The swivel housing of a robot's leg turns on a ball bearing in its lower end. Something must keep the bearing's outer ring in the housing while the floor pushes the leg upward.

- Outer ring: 75 mm outside, flush with the housing's lower face.
- Housing face: 100 mm across, with two flats 84 mm apart.
- A fixed hub, 54 mm across, stands in the middle and must not be touched.
- A fixed lug lies 7 mm below the housing's face, and the housing turns over it. Behind the housing a fixed rib rises from the lug; the 9 mm fillet at its foot starts 44 mm from the axis on which the housing turns.
- Thrust: 600 N lasting, 1.1 kN at peak.
- Eight a year.

A flat ring does this. Its 68 mm bore overlaps the bearing's outer ring by 3.5 mm all round and clears the hub by 7 mm. At 4 mm thick it leaves 3 mm above the lug. The tightest place is at the rib: the ring's lower edge, 50 mm from the axis, passes the fillet by 9 - √(6² + 6²) = 0.5 mm, so the ring has no room to be thicker or wider.

At peak, 1100 N spread round the ring is 4.9 N/mm. The weakest places are the strips beside the flats, 8 mm wide, which span 57 mm between screws: 4.9 x 57² / 8 = 2000 N mm, or about 94 MPa. 6061-T6 carries that.

Six M4 screws stand on an 88 mm circle, three at each rounded end, because the flats leave no room at the sides. They are countersunk, so that no head stands out toward the lug. The outline follows the housing, flats included. It is laser-cut from sheet together with its holes, which the beam places within about 0.1 mm; they are then countersunk.

The model, in FreeCAD:

```python
"""Bearing retainer."""

import math
import FreeCAD as App
import Part
from FreeCAD import Vector

CLEARANCE = {3: 3.4, 4: 4.5, 5: 5.5, 6: 6.6, 8: 9}
COUNTERSINK = 2.24  # times the thread, ISO 10642
HIP_BOTTOM = 15
DRUM_R = 50
DRUM_Z = (HIP_BOTTOM + 4, 148)
DRUM_FLAT = 42
RETAINER_BORE = 68
RETAINER_CIRCLE = 88
RETAINER_SPREAD = 50


def sin(degrees):
    return math.sin(math.radians(degrees))


def cos(degrees):
    return math.cos(math.radians(degrees))


def turned_by(point, angle, about=(0, 0)):
    return about[0] + point[0] * cos(angle) - point[1] * sin(angle), about[1] + point[0] * sin(angle) + point[1] * cos(angle)


def holes(points, d, depth, sink):
    """Holes up into the face at Z = 0. sink: a countersink's diameter."""
    sink_depth = (sink - d) / 2
    mouth = Part.makeCone(sink / 2, d / 2, sink_depth)
    shank = Part.makeCylinder(d / 2, depth - sink_depth, Vector(0, 0, sink_depth))
    hole = mouth.fuse(shank)
    return [hole.translated(Vector(x, y, 0)) for x, y in points]


def sunk(thread):
    return COUNTERSINK * thread


RETAINER_SCREWS = [turned_by((RETAINER_CIRCLE / 2, 0), end + k * RETAINER_SPREAD) for end in (0, 180) for k in (-1, 0, 1)]
RETAINER_T = DRUM_Z[0] - HIP_BOTTOM


def make_bearing_retainer():
    """Holds the bearing's outer ring in the housing. Z = 0 is the retainer's lower face, toward the lug; the housing's face lies on Z = 4."""
    x = math.sqrt(DRUM_R**2 - DRUM_FLAT**2)
    a, b = Vector(x, -DRUM_FLAT, 0), Vector(x, DRUM_FLAT, 0)
    c, d = Vector(-x, DRUM_FLAT, 0), Vector(-x, -DRUM_FLAT, 0)
    profile = Part.Wire([
        Part.Arc(a, Vector(DRUM_R, 0, 0), b).toShape(),
        Part.LineSegment(b, c).toShape(),
        Part.Arc(c, Vector(-DRUM_R, 0, 0), d).toShape(),
        Part.LineSegment(d, a).toShape(),
    ])
    retainer = Part.Face(profile).extrude(Vector(0, 0, RETAINER_T))
    retainer = retainer.cut(Part.makeCylinder(RETAINER_BORE / 2, RETAINER_T))
    for hole in holes(RETAINER_SCREWS, CLEARANCE[4], RETAINER_T, sunk(4)):
        retainer = retainer.cut(hole)
    return retainer.removeSplitter()


result = make_bearing_retainer()
Part.show(result)
```
